A pipe crawler rolls on rubber rings of 14 x 3.5 mm, and its driven axle needs a wheel at each end to carry one, 20 wheels a year. From the crawler's centre plane, the ring's middle lies at 11 mm and its outside must measure 21.5 mm; the axle's 1.98 mm end runs from 8.4 to 12.3 mm, with a notch 2 mm long and 0.3 mm deep at 10.7 mm. The wheel locates the axle on a bearing whose inner ring is 4.1 mm across and ends at 8.6 mm, beside a fixed 7.2 mm flange, passes on up to 21 mN m, and must stay within 13.75 mm.

The ring is stretched into a round groove with a floor of 14.6 mm, 4 % over its free bore, and grips by that stretch. The disc is 15.6 mm across and 4 mm wide, so its outer face ends at 13 mm.

For the axle's notch I use an M2 set screw that goes in from the groove's floor. Its 1.7 mm hole makes it form its own thread, which also locks it, and the tyre then covers it. A 6 mm screw ends about 0.6 mm below the floor and can't touch the rubber.

A 4 mm hub stands 0.35 mm out of the inner face. It meets only the bearing's inner ring, with 0.05 mm of float, while the disc clears the fixed flange by 0.4 mm. The 2 mm bore is blind, and a 1 mm vent lets the air out as the axle goes in.

Acetal is light, turns cleanly from bar and holds a formed thread.

The part in CadQuery (millimetres):

```python
"""Drive wheel; z = 0 is the tyre's middle, 11 mm from the crawler's centre plane, and +z the outside."""

import cadquery as cq

AXLE_Z = 10.75
BOX_W = 16
LEAD_IN = 0.3
TYRE_Y, TYRE_CORD, TYRE_GRIP = 11, 3.5, 0.05
TYRE_R = AXLE_Z - TYRE_CORD / 2
WHEEL_D, WHEEL_W, WHEEL_HUB_D, VENT_D = 15.6, 4, 4, 1
WHEEL_BORE = 2
NOTCH_Y = 10.7
WHEEL_PILOT_D = 1.7
DRIVE_BORE_Y = 12.4
FLANGE_T = 0.6
HUB_Y = BOX_W / 2 + FLANGE_T + 0.05  # the hubs locate the axle on the inner rings; the end float is set with the wheels' screws

blind = True

hub = HUB_Y - TYRE_Y
depth = DRIVE_BORE_Y - HUB_Y if blind else WHEEL_W / 2 - hub

tyre = (
    cq.Workplane("XZ")
    .center(TYRE_R, 0)
    .circle(TYRE_CORD / 2 - TYRE_GRIP)
    .revolve(360, (-TYRE_R, 0), (-TYRE_R, 1))
)
boss = cq.Workplane("XY", origin=(0, 0, hub)).circle(WHEEL_HUB_D / 2).extrude(-hub)
pilot = (
    cq.Workplane("YZ", origin=(0, 0, NOTCH_Y - TYRE_Y))
    .circle(WHEEL_PILOT_D / 2)
    .extrude(WHEEL_D / 2)
)

disc = (
    cq.Workplane("XY")
    .circle(WHEEL_D / 2)
    .extrude(WHEEL_W / 2, both=True)
    .cut(tyre)
    .union(boss)
    .faces("<Z")
    .workplane(origin=(0, 0, 0))
    .hole(WHEEL_BORE, depth)
    .faces("<Z")
    .edges(cq.selectors.RadiusNthSelector(0))
    .chamfer(LEAD_IN)
    .cut(pilot)
)
if blind:
    disc = disc.faces(">Z").workplane(origin=(0, 0, 0)).hole(VENT_D, WHEEL_W / 2)

result = disc
```
